Anyone near the mower must be able to stop it with a slap of the palm. This is the part they hit, so it has to be seen at once and work wherever it is struck.

It moves in a well on top of the mower. Heights are from the well's floor. The well is 37.6 mm long and 71.6 mm wide at the floor, with 6.8 mm corners, and opens upward by 0.5° a side to its mouth at 19.5 mm. The corner round the floor has a 1.2 mm radius. Travel is 3.5 mm, and the floor ends it.

Three springs, 7 mm outside with 0.6 mm wire, stand on the floor and work at 30 mm length. From the well's centre they stand 8 mm forward and 26 mm to either side, and 9 mm back on the centre line. The mechanism below is guided and meets the button at 18.5 mm height, 13 mm either side of the centre, with 3.5 mm screws from underneath. There it runs in two tubes of 8.1 mm bore that rise from the floor to the same height, so whatever meets it follows it 3.5 mm into them.

Allow for a 100 N slap. Full sun and rain. 30,000 a year.

The button must show red for years in the sun, so it is ASA coloured right through, injection moulded as a cap with 2.5 mm walls. The roof is 2 mm thick inside the rim, and 1.4 mm of wall is left behind the flutes.

Its top stands 32.5 mm above the floor, 13 mm proud of the well, where a palm finds it. In plan it is 36 × 70 mm at the top and widens by 1° a side to a skirt that ends 3.5 mm above the floor. A slap thus ends with the whole skirt on the floor, not on the screws. The skirt's foot is rounded by 1.2 mm to clear the corner there, and about 0.3 mm of play keeps it from rubbing.

The springs spread wide, so they lift the button evenly; pushing with some 3 N each, they can't bear a slap. Under a blow near one end the guided mechanism keeps the button level, through its two posts. Three pegs, 5.2 mm across and 3 mm long, hold the springs' upper ends at the roof's underside, 30 mm up.

Two posts reach down to the mechanism, with 2.7 mm pilots for the screws. They are 7 mm thick, so they enter the tubes with 0.5 mm to spare all round. A raised rim, 0.5 mm high, runs round the top, and each end has a shallow flute.

The part in CadQuery (millimetres):

```python
"""Stop button, in the mower's coordinates: the nose points to -x, z is the height over the ground, and the middle of the well's floor is at (58, 0, 207.5)."""

import math
import cadquery as cq

WALL = 2.5
DRAFT = 1
BOSS_D = 7
PILOT_D = 2.7
CORNER_R = 1.2
SIDES = (-1, 1)  # left, right
HINGE = {"height": (-181, 212), "control": (-52, 224.5)}  # x, z of the hinges of the mower's two hatches; the button's well has its floor HINGE_DROP below the second
HINGE_DROP = 17
WELL_Z = {name: z - HINGE_DROP for name, (x, z) in HINGE.items()}
BUTTON_X, BUTTON_SIZE, BUTTON_TOP, BUTTON_R, BUTTON_TRAVEL = 58, (36, 70), 240, 6, 3.5
BUTTON_RIM = (3.6, 0.5)
COLLAR_TOP = 227
BUTTON_POST_Y, BUTTON_SPRINGS = 13, [(50, -26), (50, 26), (67, 0)]
CAM_POST = 21
FLOOR_Z = WELL_Z["control"] - WALL  # the underside of the well's floor, which is one WALL thick


def slope(degrees):
    return math.tan(math.radians(degrees))


def rounded(length, width, radius):
    """A rectangle with round corners."""
    return cq.Sketch().rect(length, width).vertices().fillet(radius)


def pad(x, y, length, width, radius, first, last, draft=DRAFT):
    """An upright block with round corners, of the given size at the height first; a positive draft widens it toward last."""
    more = abs(last - first) * slope(draft)
    near = rounded(length, width, radius)
    far = rounded(length + 2 * more, width + 2 * more, max(radius + more, 0.2))
    return (
        cq.Workplane("XY", origin=(x, y, first))
        .placeSketch(near, far.moved(cq.Location((0, 0, last - first))))
        .loft(ruled=True)
    )


def drafted_rods(places, d, first, last, draft):
    """Upright rounds of diameter d at the height first; a positive draft widens them toward last."""
    height = last - first
    cone = cq.Solid.makeCone(d / 2, d / 2 + height * slope(draft), height)
    return cq.Workplane("XY", origin=(0, 0, first)).pushPoints(places).eachpoint(lambda loc: cone.moved(loc))


def button_body(depth):
    foot = WELL_Z["control"] + BUTTON_TRAVEL
    body = pad(
        BUTTON_X, 0,
        BUTTON_SIZE[0] - 2 * depth, BUTTON_SIZE[1] - 2 * depth, BUTTON_R - depth,
        BUTTON_TOP - depth, foot - depth,
        DRAFT if not depth else DRAFT * 1.1,
    )
    body = body.edges(">Z").fillet(max(2.5 - depth, 0.6))
    if not depth:
        body = body.edges("<Z").fillet(CORNER_R)  # clear of the corner in its well
    return body


posts = [(BUTTON_X, side * BUTTON_POST_Y) for side in SIDES]
post_foot = FLOOR_Z + CAM_POST
spring_foot = BUTTON_TOP - WALL - 3

button = button_body(0).cut(button_body(WALL))

# a flute in each end
for side in SIDES:
    button = button.cut(
        pad(BUTTON_X + 2, side * (BUTTON_SIZE[1] / 2 + 1), 9, 4.2, 0.8, BUTTON_TOP + 1, COLLAR_TOP - BUTTON_TRAVEL, -DRAFT)
    )

button = button.cut(
    pad(
        BUTTON_X, 0,
        *(size - 2 * BUTTON_RIM[0] for size in BUTTON_SIZE), BUTTON_R - BUTTON_RIM[0],
        BUTTON_TOP, BUTTON_TOP - BUTTON_RIM[1],
        -45,
    )
)

# Bosses widen toward their root, and their cored holes narrow
springs = cq.Workplane("XY", origin=(0, 0, spring_foot)).pushPoints(BUTTON_SPRINGS)
result = (
    button
    .union(drafted_rods(posts, BOSS_D, post_foot, BUTTON_TOP - 1, DRAFT / 2))
    .union(springs.circle(5.2 / 2).extrude(BUTTON_TOP - 1 - spring_foot))
    .cut(drafted_rods(posts, PILOT_D, post_foot, BUTTON_TOP - WALL - 1, -DRAFT / 2))
    .cut(
        cq.Workplane("XY", origin=(0, 0, spring_foot))
        .pushPoints(BUTTON_SPRINGS)
        .circle(2.6 / 2)
        .extrude(BUTTON_TOP - WALL - spring_foot)
    )
)
```
